- Closes the rear of a mobile robot's base. Behind it are the battery and a cable connector, so service staff take it off and refit it.
- Datum: robot's middle for x, floor for z.
- Opening to uncover: x = ±104, up to z = 298.
- Side covers end at x = ±132. All covers span z = 58 to 382 and are 2 thick.
- Four M6 threads at x = ±120, z = 76 and 364. Their heads form the seat, 2 mm below the covers' outer face.
- A distance sensor stays on the frame: its flange is 196 x 28, centred at z = 330, with its face 1.5 mm below the covers' outer face. It must see out.
- 50 a year, for dry indoor use.

All neighbours lie in one plane, so the door is a flat plate of 2 mm 5052 sheet, flush with the covers beside it. It is laser-cut and powder coated, with no bends.

It is 260 mm wide, which leaves a 2 mm seam to each side cover and overlaps the 208 mm battery opening by 26 mm a side. It has the full height of the neighbouring covers, with 2 mm corner radii.

The sensor stays on the frame, so the door comes off without unplugging anything. A window of 200 x 30 mm passes its flange with 2 mm at the ends and 1 mm above and below.

Four 7 mm holes take M6 screws. The half millimetre of play all round lets the fitter even out the seams.

The part in build123d (millimetres):

```python
"""Battery door."""

from build123d import *

TAIL = 499
SKIN_Z = (58, 382)
SKIN_T = 2
SKIN_HOLE = 7
EDGE_SCREW_Z = (76, 364)
DOOR_HALF = 130
DOOR_SCREW_X = 120
RANGER, RANGER_Z, RANGER_SCREW_X = (160, 24, 22), 330, 90  # rear time-of-flight strip
CUT = Mode.SUBTRACT
AXES = {"x": Vector(1, 0, 0), "y": Vector(0, 1, 0), "z": Vector(0, 0, 1)}
FAR = 1000


def across(axis, at):
    return {"x": Plane.YZ.offset(at), "y": Plane.XZ.offset(-at), "z": Plane.XY.offset(at)}[axis]


def outline(corners):
    """A sketch through corners (u, v) or (u, v, radius)."""
    with BuildSketch() as sketch:
        Polygon(*[corner[:2] for corner in corners], align=None)
        for u, v, radius in (corner for corner in corners if len(corner) == 3 and corner[2]):
            fillet(sketch.vertices().sort_by_distance((u, v, 0))[0], radius)
    return sketch.sketch


def rect(u0, u1, v0, v1, radius=0):
    return [(u0, v0, radius), (u1, v0, radius), (u1, v1, radius), (u0, v1, radius)]


def centred(size, at=(0, 0), radius=0):
    return rect(at[0] - size[0] / 2, at[0] + size[0] / 2, at[1] - size[1] / 2, at[1] + size[1] / 2, radius)


def flipped(points):
    return [(-point[0], *point[1:]) for point in points]


def both(points):
    return [*points, *flipped(points)]


def prism(axis, start, end, shape, mode=Mode.ADD):
    """Extrudes a sketch, or an outline's corners, along an axis from start to end."""
    sketch = outline(shape) if isinstance(shape, list) else shape
    extrude(across(axis, start) * sketch, abs(end - start), dir=AXES[axis] * (1 if end > start else -1), mode=mode)


def rounds(axis, start, end, d, centres=((0, 0),), mode=Mode.ADD):
    with BuildSketch() as sketch:
        with Locations(*centres):
            Circle(d / 2)
    prism(axis, start, end, sketch.sketch, mode)


def holes(axis, start, end, d, centres=((0, 0),)):
    rounds(axis, start, end, d, centres, CUT)


with BuildPart() as door:
    prism("y", TAIL - SKIN_T, TAIL, rect(-DOOR_HALF, DOOR_HALF, *SKIN_Z, 2))
    prism("y", 0, FAR, centred((2 * RANGER_SCREW_X + 20, RANGER[1] + 6), (0, RANGER_Z), 4), CUT)
    holes("y", 0, FAR, SKIN_HOLE, both([(DOOR_SCREW_X, z) for z in EDGE_SCREW_Z]))

result = door.part
```
